Cargo of up to 400 kg, often wet and muddy, stands on this floor of a tracked robot's deck. It lies on a steel frame 1,100 × 640 mm, whose corners are cut off at 45 degrees by 40 mm. From the centre, 40 mm wide cross bars lie at x -530, -395, -250, -105, 40, 250, 478 and 530. All but those at 40 and 478 can take fixings, at y 0 and ±198; in the two end bars these lie at x ±520. The sensor tower's flat feet, 30 × 76 mm, are centred at x 40 and 478, y ±248, with M8 bolts at y ±230. Two leads pass down at x 5, y 105 through a grommet for a 20 mm hole in a 3 mm panel. Build five a year; no special tool can be paid for.

The widest gap between bars is 188 mm. Spread over the deck, 400 kg is 0.0064 N/mm², so a strip of 3 mm plate bends at 0.0064 × 188² / 8 / 1.5 = 19 MPa. Small feet are harsher: 100 kg on one of 40 mm diameter, midway in that gap, gives up to 3 × 981 / (2π × 3²) × (1.3 × ln(2 × 188 / (π × 20)) + 1) = 173 MPa. 5052-H32 yields at about 190 MPa, so a jolt on the way can dent the plate: such cargo must stand on 18 mm boards that reach from bar to bar. Aluminium 5052 keeps it light and can stay bare outdoors.

At 1,060 × 576 mm the plate keeps square corners and still ends about 8 mm inside the frame's cut ones. Eighteen 4.2 mm holes take rivets into the bars.

For grip, bars 28 × 4 mm and 1.5 mm high are embossed every 44 mm, turned alternately 45 degrees each way, so there is an edge across every direction of slip. They are left out at rivets, grommet and tower feet, which need flat plate. A turret punch makes holes and bars with small standard tools. The upper edge is chamfered by 0.3 mm for the hands, which the program doesn't draw; the lower one lies on the frame.

The part in CadQuery (millimetres):

```python
"""Tread plate."""

import math
import cadquery as cq

SIDES = (-1, 1)  # right, left
CLEAR = {3: 3.4, 4: 4.5, 5: 5.5, 6: 6.6, 8: 9, 10: 11}  # clearance holes, ISO 273 medium
BEARER_XS = (-250, -105, 250)
JOIST_XS = (-395,)
TREAD, TREAD_T = (1060, 576), 3
TREAD_STEP, TREAD_BAR, TREAD_H = 44, (28, 4), 1.5  # the bars are embossed, not rolled
RIVET_YS, RIVET_END_X, RIVET_HOLE, TREAD_HOLE = (-198, 0, 198), 520, 4.1, 4.2
DECK_GROMMET_AT = (5, 105)
DECK_GROMMET_D = 20
REAR_X = 40
FRONT_X = 478
FOOT, FOOT_Y, FOOT_OUT = (30, 76, 5), 230, 18

RIVETS = [(x, y) for x in (-RIVET_END_X, *BEARER_XS, *JOIST_XS, RIVET_END_X) for y in RIVET_YS]
FEET = [(x, s * FOOT_Y) for x in (REAR_X, FRONT_X) for s in SIDES]


def tread_bars():
    """Middle and angle of each bar of the tread pattern; none lies at a rivet, the grommet or a foot of the tower."""
    columns, rows = (int(size // TREAD_STEP) for size in TREAD)
    bars = [((i - (columns - 1) / 2) * TREAD_STEP, (j - (rows - 1) / 2) * TREAD_STEP, 45 if (i + j) % 2 else -45) for i in range(columns) for j in range(rows)]
    reach = TREAD_BAR[0] / 2 + TREAD_H
    return [(x, y, angle) for x, y, angle in bars if all(math.dist((x, y), rivet) > reach + RIVET_HOLE + 2 for rivet in RIVETS) and math.dist((x, y), DECK_GROMMET_AT) > reach + DECK_GROMMET_D
            and all(abs(x - foot) > reach + FOOT[0] / 2 or abs(y) < FOOT_Y + FOOT_OUT - FOOT[1] / 2 - reach for foot in (REAR_X, FRONT_X))]


bar = cq.Workplane("XY").rect(*(size + 2 * TREAD_H for size in TREAD_BAR)).extrude(TREAD_H, taper=45).val()
bars = (
    cq.Workplane("XY")
    .pushPoints([cq.Location((x, y, 0), (0, 0, 1), angle) for x, y, angle in tread_bars()])
    .eachpoint(lambda loc: bar.moved(loc))
)

part = (
    cq.Workplane("XY")
    .rect(*TREAD)
    .pushPoints(RIVETS).circle(TREAD_HOLE / 2)
    .pushPoints(FEET).circle(CLEAR[8] / 2)
    .pushPoints([DECK_GROMMET_AT]).circle(DECK_GROMMET_D / 2)
    .extrude(TREAD_T)
    .union(bars.translate((0, 0, TREAD_T)), clean=False)
    .cut(bars, clean=False)
)

result = part
```
